A gantry's hollow steel column stands on a bolted base plate. This part stiffens the corner between them, four to a face, on the two faces that the boom's moment pulls and presses.

- Column faces: 470 mm apart, upright
- Base plate: 28 mm thick, reaching 60 mm beyond each face
- Base screws: M20 socket heads, 30 mm across, on a line 30 mm from the face, 94 mm apart; the gussets stand 47 mm to each side of them
- Moment at the column's foot: 30 kN m at rest, up to 100 kN m when the saddle on the boom hits its buffer
- Painted steelwork, indoors
- Volume: 160 a year

The buffer stop puts 100 / 0.47 = 213 kN on each of the two faces. The base screws sit 30 mm out from the wall, so the base plate wants to bend there. If the four gussets carried all of it, each would take 53 kN.

Each is a triangle of 12 mm S355, 55 mm out and 190 mm up. The 55 mm covers the line of screws and leaves 5 mm of base plate for the weld round the toe. The 190 mm gives a long seam on the column. Both tips end in a 5 mm flat, as a sharp point would burn away in welding.

A square inner corner would land on the column's own seam, a 10 mm fillet along the base plate, and keep the gusset off both plates. So this corner is clipped by 15 x 15 mm, 5 mm more than the seam takes up on each plate. That leaves 175 mm on the column, at 53,000 / (175 x 12) = 25 MPa of shear, and 40 mm on the base plate, at 53,000 / (40 x 12) = 110 MPa of pull, both well within S355.

At 94 mm spacing, 82 mm stay free between two gussets, enough for a screw head and its key. The shape is laser cut, tumbled, welded on and painted with the column.

CAD program (CadQuery, mm):

```python
"""Narrow foot gusset."""

import cadquery as cq

GUSSET_T = 12
GUSSET_TOE = 5
GUSSET_CLIP = 15  # clears the column's 10 mm fillet weld on the base plate
FOOT_GUSSET_H = 190
FOOT_NARROW = 55

out = FOOT_NARROW
height = FOOT_GUSSET_H

result = (
    cq.Workplane("XY")
    .polyline([
        (GUSSET_CLIP, 0),
        (out, 0),
        (out, GUSSET_TOE),
        (GUSSET_TOE, height),
        (0, height),
        (0, GUSSET_CLIP),
    ])
    .close()
    .extrude(GUSSET_T)
)
```
